- Clamps an upright 6-32 rod to a 2.5 mm aluminium ledge, from above. A lock nut sits below. Turning the two sets the rod's height.
- The rod passes a 3.8 mm hole, and its thread ends 8.6 mm above the ledge.
- A spring pulls the rod upward with up to 49 N.
- Behind the rod, 3.6 mm from its axis, a ridge stands 6.2 mm above the ledge. The ledge's front edge is 3.9 mm ahead of the axis.
- A leaf spring round the rod comes down to 9.7 mm above the ledge.
- Splashed and washed daily; 2,000 a year.

The ridge decides this part. A standard 6-32 nut is 7.9 mm across flats, so even its flats reach 3.95 mm from the axis and strike the ridge at 3.6 mm.

I make the hexagon 6 mm across flats. Its corners reach 3.46 mm, so it turns past the ridge with 0.1 mm to spare and stays on the ledge. Round the 3.5 mm thread 1.25 mm of wall is left at the flats.

The height is 8 mm, about ten threads. That stands above the ridge, uses nearly all the rod's thread and stays 1.7 mm below the leaf at its lowest. The hexagon is full for 6 mm, and then the nut tapers to 5 mm at the top.

It is turned from hexagon bar in stainless 303, threaded right through, tumbled and passivated.

The model, in FreeCAD:

```python
"""Dial nut."""

import math

import FreeCAD as App
import Part
from FreeCAD import Vector

UNC6_D = 3.5
TALL_AF, TALL_H, TALL_HEX_H, TALL_TIP_D = 6, 8, 6, 5


def corner(flats):
    return flats / math.sqrt(3)


bore = UNC6_D
flats = TALL_AF

# The cone meets the hexagon's corners at TALL_HEX_H and runs on down to z = 0
tip_r = TALL_TIP_D / 2
base_r = tip_r + (corner(flats) - tip_r) * TALL_H / (TALL_H - TALL_HEX_H)
cone = Part.makeCone(base_r, tip_r, TALL_H)

points = [
    Vector(
        corner(flats) * math.cos(math.radians(60 * i)),
        corner(flats) * math.sin(math.radians(60 * i)),
        0,
    )
    for i in range(6)
]
hexagon = Part.Face(Part.makePolygon(points + [points[0]]))

result = (
    hexagon.extrude(Vector(0, 0, TALL_H))
    .cut(Part.makeCylinder(bore / 2, TALL_H))
    .common(cone)
)
Part.show(result)
```
